Guides the elbow of a toy's leg linkage on an arc of 17.3 mm radius. At the fixed end it turns on a 4.8 mm journal with 3.8 mm between shoulder and flange. At the other it takes a pin on the connecting rod: 3.3 mm in diameter, with two ears 5.2 mm across and 1.6 mm wide, 3.8 mm above the rod's face and lying along the rod. At work the rod stands at 37 to 77° to this link. When a leg is held, the link pulls or pushes with about 30 N. Children assemble it by hand, on left and right legs alike, and will not look which way up it is. Eight to a toy, 1.6 million a year.

The last demand settles the shape: the link is the same on both faces, so there is no wrong way up and no left or right version.

That also decides the notches for the rod's ears. Set at a slant, they would change sides when the link is turned over. I put them along the link, where they match the ears only with rod and link in line. The rod never comes nearer to that than 37°, so the joint can't let go.

Both eyes are 3.4 mm thick, with 0.4 mm of end play, and bored 0.2 mm over their pins. Between them runs a 5.4 × 2 mm blade: 30/10.8 = 2.8 MPa. The weakest place is the rim of the small eye, where the outer notch leaves (7.4 - 5.5)/2 = 0.95 mm. Taken harshly, as a beam across the 3.5 mm bore, built in at both ends and loaded in the middle, it bears 30 × 3.5/8 = 13 N mm on 3.4 × 0.95²/6 = 0.51 mm³, or 26 MPa. ABS yields at about 40 MPa, so both hold. The mould parts in the middle plane, with no slides.

The model, in build123d:

```python
"""Lower rocker. Its notches lie along it: it fits either way up, and lets go only in line with the rod, to which it works at 37 to 77 degrees."""

from build123d import *

PLAY = 0.2  # on the diameter of running fits, and along pins
LOWER_L = 17.3
PIN_D = 3.3
EAR_D = 1.6
NOTCH_L, NOTCH_W = 5.5, EAR_D + PLAY
EYE_T = 3.4
BLADE_T = 2
BIG_EYE_D = 8.6
SMALL_EYE_D = 7.4
LOWER_W = 5.4
JOURNAL_D = 4.8


def keyhole(angle=0):
    """A pin's hole, with the two notches that let its ears through."""
    with BuildSketch() as hole:
        Circle((PIN_D + PLAY) / 2)
        SlotOverall(NOTCH_L, NOTCH_W, rotation=angle)
    return hole.sketch


with BuildPart() as rocker:
    Box(LOWER_L, LOWER_W, BLADE_T, align=(Align.MIN, Align.CENTER, Align.CENTER))
    Cylinder(BIG_EYE_D / 2, EYE_T)
    Hole((JOURNAL_D + PLAY) / 2)
    with Locations((LOWER_L, 0)):
        Cylinder(SMALL_EYE_D / 2, EYE_T)
    with BuildSketch():
        with Locations((LOWER_L, 0)):
            add(keyhole())
    extrude(amount=EYE_T, both=True, mode=Mode.SUBTRACT)

result = rocker.part
```
